At the front of a lift's deck, two lengthwise bearers must be joined to the front angle, which they don't reach. Measured back from the deck's front edge, the angle's 4 mm flange ends at 75 mm, and the bearers begin at 95 mm. The bearers are 30 mm wide and 20 mm high, stand 60 mm either side of the middle, and have their tops level with the flange's top. Hinge plates on both sides leave 248 mm between them. Mast nuts under the flange reach back to 55 mm. The joining part must carry 2 kN from a worker standing on the bearers' ends. One is needed per deck, 300 a year.

The gap to bridge is 20 mm, and the load hangs on its far side, so the piece is mainly twisted: 2 kN × 20 mm = 40 N m. A closed tube takes that easily. In 30 × 20 × 2 mm, the shear is about 20 MPa.

Laid flat across the deck, the tube's 30 mm width spans the gap and still laps 10 mm under the flange, where it is welded. Its front edge is then 65 mm from the deck's edge, clear of the mast's nuts. The rear face meets the bearers' ends. Lying under the flange, it is 4 mm lower than they are, which leaves 16 mm of their height to weld on: 13 mm against its flat face, and 3 mm where its corner rounds away and the weld must fill the gap.

At 220 mm long, it runs 35 mm past each bearer to spread the load along the flange, and stays 14 mm off the hinge plates.

It is S355 stock tube, sawn square. The ends stay open, so it needs no vent.

CAD program (CadQuery, mm):

```python
"""Ledge, drawn along x about its middle. In the deck, x runs across and y to the rear; the origin lies 80 mm behind the deck's front edge and 14 mm below the flange's top."""

import cadquery as cq

DECK_TUBE = (30, 20, 2, 3)
LEDGE_L = 220

section = DECK_TUBE
length = LEDGE_L

w, h, wall, corner = section
tube = cq.Workplane("XY").box(length, w, h).edges("|X").fillet(corner)
bore = (
    cq.Workplane("XY")
    .box(length, w - 2 * wall, h - 2 * wall)
    .edges("|X")
    .fillet(corner - wall)
)

result = tube.cut(bore)
```
